This is the hand knob for the air valve on a laboratory vacuum pump. People turn it in gloves, in 120° steps against a click of up to 0.5 N m, and must see how it stands.

It sits on a brass disc, 56 across and 5 thick. Datum: the disc's top and axis. The disc has M3 threads at (-17, 0), (13.5, 10.5) and (13.5, -10.5), and two orifices at radius 11. All their air has to come through a sintered filter, G 1/8 with a 7 mm thread, screwed in from above at (18, 0). A pivot screw's head, 8.5 across, stands 6 above the disc in the middle.

The knob turns in a 66 mm opening in the pump's cover. A soft cap 1.5 thick will close its top and press into the screw holes. Room air, 5 to 40 °C, some damp. Yearly need: 3,000.

At 3,000 a year a mould pays, and it gives the grip, air passage and filter thread in one piece. PA6-GF30 is stiff enough for a thread and three screw seats.

The knob is hollow, and the hollow is the air's way from filter to orifices. It also clears the pivot screw. Most walls are about 2.5 mm. Three wells run down through it to 2.5 mm seats, where M3 screws hold it to the disc. Their tops are 6.4 wide for the cap's pegs. The tail is solid round its well and up to 5.5 thick, so it cools last in the mould and its outside may sink a little.

The knob stands 27.5 above the disc, and its grip has two broad shoulders and one narrow tail. Gloved fingers get a hold on it, and the uneven outline shows the setting.

A round brim of 62 leaves 2 mm in the cover's opening. Its skirt reaches 2.5 down over the disc, with 0.2 play, and centres the knob. Inside the skirt a rim lies on the disc, only 1 mm wide. Dry, it would not keep unfiltered air out: a warp of 0.1 mm all round would open 17 mm², against 1.5 mm² in the larger orifice. So the rim gets a thin bead of silicone sealant, about 1 mm, when the knob is screwed down. The sealant is an alkoxy grade, since the acid that common silicone gives off attacks brass. Whoever takes the knob off the disc has to peel the old bead away and lay a new one. The grip's sides taper by 2.5° to leave the mould. The filter's thread is formed by a core that unscrews.

The model, in CadQuery:

```python
"""Knob."""

from math import radians, tan
import cadquery as cq

DISC_D = 56
KNOB_D, KNOB_SKIRT, KNOB_BRIM, KNOB_H, KNOB_WALL, CAP_T, WELL_D = 62, 2.5, 4.5, 27.5, 2.5, 1.5, 6.4
KNOB_SCREWS, FILTER_X, FILTER_THREAD = [(-17, 0), (13.5, 10.5), (13.5, -10.5)], 18, (9.73, 0.907)  # G 1/8
KNOB_OUTLINE = [(32, 0, 26), (20, 24, 6), (0, 9.5, 25), (-25.5, 8, 7.4), (-25.5, -8, 7.4), (0, -9.5, 25), (20, -24, 6)]


def slope(angle):
    return tan(radians(angle))


def spin(points):
    """Revolves a profile of (radius, height) about the Z axis."""
    return cq.Workplane("XZ").polyline(points).close().revolve(360, (0, 0, 0), (0, 1, 0))


def boss(at, d, length, draft):
    """A round boss that is d across at its face and grows toward its root."""
    cone = cq.Solid.makeCone(d / 2, d / 2 + length * slope(draft), length, cq.Vector(*at), cq.Vector(0, 0, 1))
    return cq.Workplane(obj=cone)


def knob_outline(inset):
    corners = [cq.Vector(x, y, 0) for x, y, r in KNOB_OUTLINE]
    face = cq.Face.makeFromWires(cq.Wire.makePolygon(corners, close=True))
    for x, y, r in KNOB_OUTLINE:
        corner = min(face.Vertices(), key=lambda v: (v.Center() - cq.Vector(x, y, 0)).Length)
        face = face.fillet2D(r, [corner])
    wire = face.outerWire()
    return wire.offset2D(-inset)[0] if inset else wire


def cap_outline(play):
    """The outline of the cap, CAP_T thick."""
    cap = (
        cq.Sketch()
        .face(knob_outline(3 - play))
        .push([(FILTER_X, 0)])
        .circle(7.3 - play, mode="s")
        .push([(FILTER_X + 10 + play, 0)])
        .rect(20, 60, mode="s")
        .reset()
    )
    return (
        cq.Workplane("XY")
        .placeSketch(cap)
        .extrude(CAP_T)
        .edges("|Z")
        .filter(lambda e: e.Center().x > FILTER_X + play - 0.01)
        .fillet(1 + play)
    )


floor, roof, skirt = KNOB_H - CAP_T, KNOB_H - CAP_T - KNOB_WALL, DISC_D / 2 + 0.2

part = (
    spin([(0, -KNOB_SKIRT), (KNOB_D / 2, -KNOB_SKIRT), (KNOB_D / 2 - 0.2, KNOB_BRIM), (0, KNOB_BRIM)])
    .edges(">Z")
    .fillet(0.6)
)
grip = (
    cq.Workplane("XY", origin=(0, 0, KNOB_BRIM))
    .placeSketch(cq.Sketch().face(knob_outline(0)))
    .extrude(KNOB_H - KNOB_BRIM, taper=2.5)
)
part = part.union(grip).faces(">Z").edges().fillet(0.8)
part = part.cut(
    spin([(0, -KNOB_SKIRT), (skirt + 0.1, -KNOB_SKIRT), (skirt, 0), (skirt - 1.2, 0), (skirt - 1.3, 2), (0, 2)])  # the rim is sealed to the disc with silicone
)

# air gallery
gallery = cq.Sketch().face(knob_outline(KNOB_WALL)).push([(-23, 0)]).rect(20, 30, mode="s").reset()
part = part.cut(cq.Workplane("XY").placeSketch(gallery).extrude(roof, taper=2.2))

part = part.cut(cap_outline(0.2).translate((0, 0, floor)))
part = part.union(boss((FILTER_X, 0, roof - 3), 15.5, 3, 2))

for x, y in KNOB_SCREWS:  # screw wells
    part = part.union(boss((x, y, 0), 10.4, roof, 0.6))
    part = part.cut(boss((x, y, KNOB_WALL), WELL_D - 0.5, floor - KNOB_WALL - 3, 0.62))

part = part.cut(cq.Workplane("XY", origin=(0, 0, floor)).pushPoints(KNOB_SCREWS).circle(WELL_D / 2).extrude(-3))
part = part.cut(cq.Workplane("XY").pushPoints(KNOB_SCREWS).circle(3.4 / 2).extrude(KNOB_WALL))
part = part.cut(
    cq.Workplane("XY", origin=(FILTER_X, 0, KNOB_H)).circle(FILTER_THREAD[0] / 2).extrude(-(KNOB_H - roof + 3))
)

result = part
```
